Rubber bands hold the wing of a foam-board aircraft to its fuselage. Where they turn down over the trailing edge they would cut into the board, and something has to protect it.

- Two bands, each 5 mm wide and pulling 50 N, cross the edge side by side, 5.9 mm apart between centres.
- They come along the upper skin, which falls toward the rear at 10 degrees, and leave at 48 degrees below level.
- The trailing edge is 9 mm thick and stands nearly upright.
- Pressure on the board must stay under 0.06 MPa.
- A control surface begins 26.7 mm outboard of the bands' middle and must stay free.
- From 5.5 mm inboard of the bands' middle, a deck of the fuselage stands 2 mm behind the trailing edge, up to about 4 mm below the edge's top. The pad must not touch it.
- Rain, sun and frequent refitting of the bands.
- Two to an aircraft, 2,400 a year.

The bands turn through 38 degrees, so they press on the edge with 2 x 100 x sin 19° = 65 N. Spread over a strip 50 mm wide that reaches 28 mm up the skin, this is 0.047 MPa. The 50 mm also stays inside the 26.7 mm to the control surface.

A flat strip would bend down at the edge, just where the load is. I therefore fold it over the trailing edge, with an inside radius of 1 mm and a 5 mm straight lip, which stiffens it along the bands' turning line. The rounded corner also spares the rubber. Fold and lip stand 1.8 mm behind the edge, which leaves 0.2 mm to the fuselage's deck. Bending and gluing by hand won't hold that, so the deck's front edge must be cut back by 1 mm, which makes the gap 1.2 mm.

The material is 1 mm PET sheet: it doesn't soak up water, and it takes a fold when warm. A steel-rule die cuts plain rectangles, and each is bent over a warm form. It is glued on, so it needs no holes.

The model, in build123d:

```python
"""Band pad. Its lip, folded over the trailing edge, stiffens it where the bands turn down."""

from math import cos, radians, sin
from build123d import *

def sind(angle):
    return sin(radians(angle))


def cosd(angle):
    return cos(radians(angle))


BOARD = 4.5
CHORD = 360
FALL = 10
TRAILING_GAP = 0.1
HINGE_Z = BOARD + TRAILING_GAP + BOARD * cosd(FALL)
PAD, PAD_WIDTH, PAD_LIP, PAD_LAP = 1, 50, 5, 28  # thickness, width, straight lip, reach up the skin; the pad spreads the bands' pull at 0.05 MPa or less


def slope_point(ahead, inset):
    """On the rear slope of the upper skin, so far ahead of the trailing edge."""
    return -CHORD + ahead * cosd(FALL) + inset * sind(FALL), HINGE_Z + ahead * sind(FALL) - inset * cosd(FALL)


def arc_point(centre, radius, lean, along=0):
    """On an arc of the section, or so far forward along its tangent there."""
    return centre[0] + radius * sind(lean) + along * cosd(lean), centre[1] + radius * cosd(lean) - along * sind(lean)


centre = slope_point(0, PAD)
radius = PAD
front = (-FALL, PAD_LAP)
rear = (-90, PAD_LIP)

with BuildPart() as strip:
    with BuildSketch(Plane.YZ):
        with BuildLine():
            for face in (radius, radius + PAD):
                ThreePointArc(*[arc_point(centre, face, lean) for lean in (front[0], (front[0] + rear[0]) / 2, rear[0])])
            for lean, along in (front, (rear[0], -rear[1])):
                Polyline(arc_point(centre, radius, lean), arc_point(centre, radius, lean, along),
                         arc_point(centre, radius + PAD, lean, along), arc_point(centre, radius + PAD, lean))
        make_face()
    extrude(amount=PAD_WIDTH / 2, both=True)

result = strip.part
```
